A power and bus board hangs under a robot's chassis, parts downwards, where students' fingers and tools can reach it. It needs a cover. Datum: middle of the board's face, z away from it.

- Board: 80 x 84 x 1.6 mm, 2.5 mm below a tray. M2.5 screws at (±36, ±38) go through cover and board into the tray.
- Seven plug sockets, 11.8 mm long in y, at 13.5 mm pitch: four at x 1 from y -33, three at x 34 from y -19.5. Their plugs are pulled straight out and stand 16.5 mm high.
- Blade fuse at (3, 22), changed from outside; switch terminals at (20, 37), with leads leaving over the +y edge.
- Battery inlet on the +y edge at x 0.5; computer supply on the -x edge at y -6.
- Buzzer at (-22, 34), lamp at (-16, 23.5).
- The board gives off some heat.

20 a year.

Only what the user plugs or changes should show; live parts should not. The cover is a hood with 1.2 mm walls, sintered in PA12; the loose powder is emptied out through its open side when it is unpacked. At 20 a year, a shape with this many openings repays no mould.

It stands 12.2 mm over the board. The plugs stand 16.5 mm high, so 4.3 mm is left outside to grip. Their windows are 14 mm long on a 13.5 mm pitch, so each row is one long opening: the plugs stand 1.7 mm apart, and a bar between them would leave hardly any play. With a plug out, the cover does not guard its socket: three pins, 7.7 mm high on a base of 3.2 mm, stand bare only 1.3 mm below the top of the hood. At the socket at y -33, where the roof slopes down, the outermost pin even stands 2 mm out of it. So unplug the battery before pulling a plug, and close a socket that stays free with an empty plug housing. A label glued to the roof between the two rows, where 22 mm are free, tells the students both.

The skirt runs 3.8 mm back past the board's face. Except where leads pass, that covers its 1.6 mm edge and, on three sides, narrows the gap to the tray to 0.3 mm, so a dropped screw is less likely to reach the solder side.

At each corner the roof steps down to an ear 2 mm thick, and the board's own screws hold both. Fuse, terminals, inlet and supply each have a window, buzzer and lamp a 3.4 mm hole. The fuse's window, 17.5 mm long, passes a mini blade fuse (10.9 mm wide), not a regular one (19.1 mm). Seven slots let air in from below; the warm air rises to the board and leaves by the openings for the leads at its edges.

The inlet's window runs on to x 9, into that of the terminals. With only 1 mm beside the socket, as on its other side, it would end at x 6.45, and between the two windows 2.55 mm of the 1.2 mm wall would hang free for 10 mm; a pull of about 3 N at its tip would bend or break such a strip.

The part in CadQuery (millimetres):

```python
"""Board cover. z = 0 lies on the board's face. Only plugs, the fuse and the terminal block look out of it"""

import math
import cadquery as cq

M25_HOLE = 2.8
M3_HOLE = 3.4
GRID = 8  # carries the cut over each ear out past the hood's corner
BOARD = (80, 84)
BOARD_HOLES = [(x, y) for x in (-36, 36) for y in (-38, 38)]
PORT_X, PORT_Y = (1, 34), [-33 + 13.5 * k for k in range(4)]
PORTS = {name: (PORT_X[column], PORT_Y[row], 90 - 180 * column) for name, column, row in (
    ("left arm", 0, 0), ("head", 0, 1), ("front left", 0, 2), ("rear left", 0, 3), ("right arm", 1, 1), ("front right", 1, 2), ("rear right", 1, 3))}
VH_BASE = 3.2
PACK_INLET = (0.5, 29.5)
XT30 = (9.9, 9, 5.2)
XT30_GRIP = 7
PI_PORT = (-31.5, -6)
XH = (12.4, 7, 6.1)
XH_REACH = 9.2
MAIN_FUSE = (3, 22)
TERMINAL = (20, 37)
BUZZER = (-22, 34)
LAMP = (-16, 23.5)
HOOD_T, HOOD_PLAY, HOOD_H, HOOD_SKIRT, HOOD_EAVES, HOOD_RIDGE, HOOD_EAR, HOOD_EAR_T = 1.2, 0.3, 12.2, 3.8, 4.6, (-18, -32), 3.2, 2
PORT_WINDOW, FUSE_WINDOW, TERMINAL_WINDOW, HOOD_VENT = (13, 14), (17.5, 8), (22, 13), (2, 14)
HOOD_VENTS = [(x, -20) for x in (-26, -22, -18, -14)] + [(x, 23) for x in (27, 31, 35)]


def level(z):
    return cq.Workplane("XY", origin=(0, 0, z))


def hood(inset):
    """The cover's outside, or the room in it; the roof slopes to the front and to one side, and steps down to a screw at each corner."""
    x, y = (size / 2 + HOOD_PLAY + HOOD_T - inset for size in BOARD)
    top, eaves, ear = HOOD_H - inset, HOOD_EAVES - inset, 2 * (HOOD_EAR + inset)
    across = (
        cq.Workplane("XZ")
        .polyline([(-x, -HOOD_SKIRT), (x, -HOOD_SKIRT), (x, top), (HOOD_RIDGE[0], top), (-x, eaves)])
        .close()
        .extrude(y, both=True)
    )
    along = (
        cq.Workplane("YZ")
        .polyline([(-y, -HOOD_SKIRT), (y, -HOOD_SKIRT), (y, top), (HOOD_RIDGE[1], top), (-y, eaves)])
        .close()
        .extrude(x, both=True)
    )
    corners = [(u + math.copysign(GRID / 2, u), v + math.copysign(GRID / 2, v)) for u, v in BOARD_HOLES]
    ears = (
        level(0 if inset else HOOD_EAR_T)
        .pushPoints(corners)
        .rect(ear + GRID, ear + GRID)
        .extrude(HOOD_H)
        .edges("|Z")
        .fillet(1 + inset)
    )
    return across.intersect(along).cut(ears)


ports = [(x - math.copysign(1, turn), y) for x, y, turn in PORTS.values()]
cover = hood(0).cut(hood(HOOD_T))
cover = cover.cut(level(0).pushPoints(BOARD_HOLES).circle(M25_HOLE / 2).extrude(HOOD_EAR_T))
for port in ports:
    cover = cover.cut(level(VH_BASE).center(*port).rect(*PORT_WINDOW).extrude(HOOD_H))
cover = cover.cut(level(0).center(*MAIN_FUSE).rect(*FUSE_WINDOW).extrude(HOOD_H).edges("|Z").fillet(1))
cover = cover.cut(level(0).center(TERMINAL[0], TERMINAL[1] + 1).rect(*TERMINAL_WINDOW).extrude(HOOD_H, both=True))
# the inlet's window runs on into the terminals', so that no weak strip of wall hangs between them
near, far = PACK_INLET[0] - XT30[0] / 2 - 1, TERMINAL[0]
cover = cover.cut(
    level(XT30[2] + 1).center((near + far) / 2, BOARD[1] / 2).rect(far - near, 2 * XT30_GRIP).extrude(-HOOD_H)
)
cover = cover.cut(
    level(0).center(PI_PORT[0] - XH_REACH, PI_PORT[1]).rect(2 * XH[1] + 2, XH[0] + 2).extrude(HOOD_H, both=True)
)
cover = cover.cut(level(0).pushPoints(HOOD_VENTS).rect(*HOOD_VENT).extrude(HOOD_H).edges("|Z").fillet(0.9))
cover = cover.cut(level(0).pushPoints([(BUZZER[0], BUZZER[1] - 2), LAMP]).circle(M3_HOLE / 2).extrude(HOOD_H))

result = cover
```
